A street sweeper's fan blows out through vents in a hinged side door, 1.2 m above the road, where children can reach them. With the door open, this part is all that stands between a hand and the impeller. The datum is the middle of the outlet, on a face that leans by 16°.

- Close the end of an air channel, 420 wide and 80 high.
- Pass 0.3 m³/s to fifteen door vents in three rows, 82 apart along and 28 between rows. Each is 15 high and up to 76 wide.
- Carry a foam seal, 12 wide, round the mouth. The shut door squeezes it from 8 to 5.5.
- Guard the impeller, about 350 behind, to ISO 13857, without moving parts or switches.
- Rain may blow in.
- 150 a year.

The guard and the seal's seat can be one piece: a sheet of 3 mm 5052, laser cut and welded to the channel's end, so nobody can leave it off.

A pair of slots of 36 × 19 lies behind each vent, on the same pitches, with an upright bar of 5 mm between the two. For slots up to 20 high the standard asks for 120 mm to the danger from age 14; here there are about 350. Higher slots would fall into a class that asks for far more.

The bar is there for children. From age 3 the standard asks for 900 mm behind slots over 12 high and over 40 long, so with one slot of 77 × 19 behind each vent about 550 would be missing, even with the door shut. In slots 36 long the thumb stops the hand, and 120 mm is enough.

The thirty slots open 0.020 m², so 0.3 m³/s passes at 15 m/s. The vents are smaller, about 0.014 m², so the guard isn't the bottleneck. Bars of 5 mm between slots and 9 mm between rows remain.

The plate is 444 × 104, which leaves a rim of 12 mm round the mouth for the seal.

The part in CadQuery (millimetres):

```python
"""Outlet flange. The fan's fixed guard, with two slots behind each vent of the door: 19 high, 36 long and much farther from the impeller than the 120 that ISO 13857 asks from age 3 for slots up to 40 long."""

import math
import cadquery as cq

SHOULDER_LEAN = 16
VENT_PITCH = (82, 27)
VENT_COUNT = (5, 3)
WALL_T = 3
SEAL_W = 12
OUTLET_Y = (-320, 100)
SCROLL_H = 77


def cosd(angle):
    return math.cos(math.radians(angle))


def panes(size, radius, t, spots):
    return spots.rect(*size).extrude(t).edges("|Z").fillet(radius)


mouth = OUTLET_Y[1] - OUTLET_Y[0], round(SCROLL_H / cosd(SHOULDER_LEAN))
plate = panes([v + 2 * SEAL_W for v in mouth], 10, WALL_T, cq.Workplane("XY"))

slots = panes(
    (VENT_PITCH[0] / 2 - 5, 19),  # not over 40 long, so a child's thumb stops the hand
    3,
    WALL_T,
    cq.Workplane("XY").rarray(
        VENT_PITCH[0] / 2, round(VENT_PITCH[1] / cosd(SHOULDER_LEAN)), 2 * VENT_COUNT[0], VENT_COUNT[1]
    ),
)

result = plate.cut(slots)
```
